We want four fittings on the back of a tilting indicator to point down, so that their plugs clear a wall. This part holds them. 3,000 a year.

Datum is the centre of its footprint, on the inner face of the 1.2 mm stainless cover that carries it. The cover has an opening for the leads, 157.6 x 35.6 mm and centred on the datum, which the part must close. The opening's edge has four notches, 10.2 mm long and 1.3 mm deep, which reach out to 19.1 mm from the datum: at x = ±50 above it, and at x = ±42 below. The head tilts about an axis along x, 33.5 mm in front of the datum and 31 mm below it; stay within 81 mm of that axis.

Fittings: a vent M12; two sockets M12 with flats 11 mm apart; one socket M16 with flats 15 mm apart. Their sealing flanges are 19 mm across on M12 and 23 mm on M16, and need flat metal. Solder tags reach 13 mm in from the outside. Plugs are 19 mm across, are turned by hand, and must not turn their sockets. Splashes and detergent.

A folded box in 304 stainless, 1.2 mm like the cover, needs no dedicated tool, only a gooseneck punch for the last bend, and can be welded to it. It is laser cut, four walls are folded, and the corner seams are welded shut against splashes.

The size is 160 x 38 x 30 mm. Four fittings at 40 mm pitch leave 21 mm between plugs for fingers. Their axes are 15 mm from the back face. The largest flange, 11.5 mm in radius, then ends 3.5 mm from that face, beyond the bend's 2.7 mm outer radius and so on flat metal. The rounded rear corner passes just under 80 mm from the tilt axis.

The holes have 0.3 mm of play. Three have flats, 11.3 or 15.3 mm apart, which stop the sockets turning; the vent's is round. Four tongues fit the cover's notches, and their unequal spacing allows only one way up.

CAD program (FreeCAD, mm):

```python
"""Socket hood. The origin is the centre of its back face, outside; the brief's datum is at z = -30. Seen from behind, x is to the right and y up."""

import FreeCAD as App
import Part
from FreeCAD import Vector

SHEET, BEND = 1.2, 1.5  # thickness and inside bend radius
WELD_GAP, RELIEF, CORNER_NOTCH = 0.15, 1.4, 1.6  # the corners as folded, before the weld fills them
TONGUE = 10
TONGUE_PITCHES = (100, 84)  # on the upper and the lower wall: the hood fits only with its sockets down
HOOD = (160, 38, 30)
SOCKET_PITCH = 40
SOCKET_PLAY = 0.3
M12_FITTINGS = ["vent", "adapter", "serial"]
SOCKET_THREAD = {**dict.fromkeys(M12_FITTINGS, 12), "load cell": 16}
SOCKET_X, SOCKET_Z = {name: (1.5 - k) * SOCKET_PITCH for k, name in enumerate(SOCKET_THREAD)}, -HOOD[2] / 2  # from behind
SOCKET_FLATS = {"adapter": 11, "serial": 11, "load cell": 15}  # they keep a socket from turning with its plug


def tongue_places(reach):
    return [(s * pitch / 2, y) for pitch, y in zip(TONGUE_PITCHES, (reach, -reach)) for s in (-1, 1)]


def corner_places(width, height):
    return [(sx * width / 2, sy * height / 2) for sx in (-1, 1) for sy in (-1, 1)]


def block(width, height, bottom, top, x=0, y=0):
    return Part.makeBox(width, height, top - bottom, Vector(x - width / 2, y - height / 2, bottom))


def rounded_block(width, height, bottom, top, radius):
    """A block with its four top edges rounded."""
    body = block(width, height, bottom, top)
    edges = [e for e in body.Edges if all(abs(v.Z - top) < 1e-6 for v in e.Vertexes)]
    return body.makeFillet(radius, edges)


def folded_pan(width, height, depth):
    """Its side walls lap the top and bottom walls in four welded seams; four tongues reach through the plate that closes it."""
    rim = -(depth - SHEET)
    bend_depth = BEND + SHEET
    tongues = [
        block(TONGUE, SHEET, -depth, rim, x, y)
        for x, y in tongue_places((height - SHEET) / 2)
    ]
    gaps = [
        block(WELD_GAP, SHEET, -depth, 0, x, y)
        for x, y in corner_places(width - 2 * SHEET - WELD_GAP, height - SHEET)
    ]
    notches = [
        block(2 * CORNER_NOTCH, 2 * CORNER_NOTCH, -bend_depth, 0, x, y)
        for x, y in corner_places(width, height)
    ]
    reliefs = [
        Part.makeCylinder(RELIEF / 2, bend_depth, Vector(x, y, -bend_depth))
        for x, y in corner_places(*(size - 2 * bend_depth + RELIEF for size in (width, height)))
    ]
    pan = rounded_block(width, height, rim, 0, bend_depth)
    pan = pan.cut(rounded_block(width - 2 * SHEET, height - 2 * SHEET, rim, -SHEET, BEND))
    for cutters in (gaps, notches, reliefs):
        pan = pan.cut(cutters).removeSplitter()
    return pan.fuse(tongues).removeSplitter()


def socket_cutter(name, length, play=0):
    d = SOCKET_THREAD[name] + play
    cutter = Part.makeCylinder(d / 2, length, Vector(0, 0, 0), Vector(0, -1, 0))
    if name in SOCKET_FLATS:
        cutter = cutter.common(block(SOCKET_FLATS[name] + play, length, -d, d, y=-length / 2))
    return cutter


hood = folded_pan(*HOOD)
for name, x in SOCKET_X.items():
    hood = hood.cut(socket_cutter(name, HOOD[1], SOCKET_PLAY).translated(Vector(x, 0, SOCKET_Z)))

result = hood.removeSplitter()
Part.show(result)
```
